A grinding head's iron slide travels 60 mm up and down in a column, and its sideways play must be taken up by an adjustable strip. The space for it, between the slide's edge and the column's wall, is 11 mm thick, 32 deep and 540 high. Heights count from its middle: four M8 set screws come through the wall at -180, -60, 60 and 180 and push toward the slide. Grease arrives from a 3 mm hole in the slide's edge, which moves within 30 mm of the middle. The slide is 480 mm long and takes 100 N sideways from the grinding wheel; work thickness must hold within ±0.05 mm. The strip has nothing else to keep it from travelling with the slide. The drive room is dry, and moves are slow and by hand. Three go into each machine, 120 a year.

The strip has to slide without seizing on iron, and be the part that wears. Bronze CuSn12 does both; it is milled from flat, and its running face is scraped to fit the slide.

It is 10 mm thick, which leaves 1 mm behind it for adjustment. Between screws 120 mm apart, 100 N bends it by 100 x 120³ / (48 x 100,000 x 2,630) = 0.014 mm. At 31.6 x 538 mm it fills the space with slight play, so it can move toward the slide without binding.

Four dimples, 8.2 mm wide and 2 deep, take the tips of the set screws. They alone hold the strip lengthwise; on a plain back the screws would slip, and the strip would creep along with the slide.

A groove 4 mm wide and 1 deep runs along the middle 404 mm of the running face. The slide's grease hole stays over it at every height, and the groove spreads the grease.

CAD program (CadQuery, mm):

```python
"""Gib."""

import cadquery as cq

GROOVE_W = 4
GROOVE_DEPTH = 1
COLUMN_W = 330
COLUMN_WALL = 24
WAY_Y = 245
KEEP_Y = 277
WAYS_Z = (573, 1113)
WAYS_L = WAYS_Z[1] - WAYS_Z[0]
SLIDE_W = 260
GIB_SCREWS = (-180, -60, 60, 180)
WAY_GROOVE_L = 400
COLUMN_INNER = COLUMN_W / 2 - COLUMN_WALL

thick = COLUMN_INNER - SLIDE_W / 2 - 1

screw_holes = (
    cq.Workplane("YZ")
    .workplane(offset=thick - 2)
    .pushPoints([(0, z) for z in GIB_SCREWS])
    .circle(8.2 / 2)
    .extrude(2)
)
groove = (
    cq.Workplane("YZ")
    .slot2D(WAY_GROOVE_L + GROOVE_W, GROOVE_W, 90)
    .extrude(GROOVE_DEPTH)
)

result = (
    cq.Workplane("XY")
    .box(thick, KEEP_Y - WAY_Y - 0.4, WAYS_L - 2, centered=(False, True, True))
    .cut(screw_holes)
    .cut(groove)
)
```
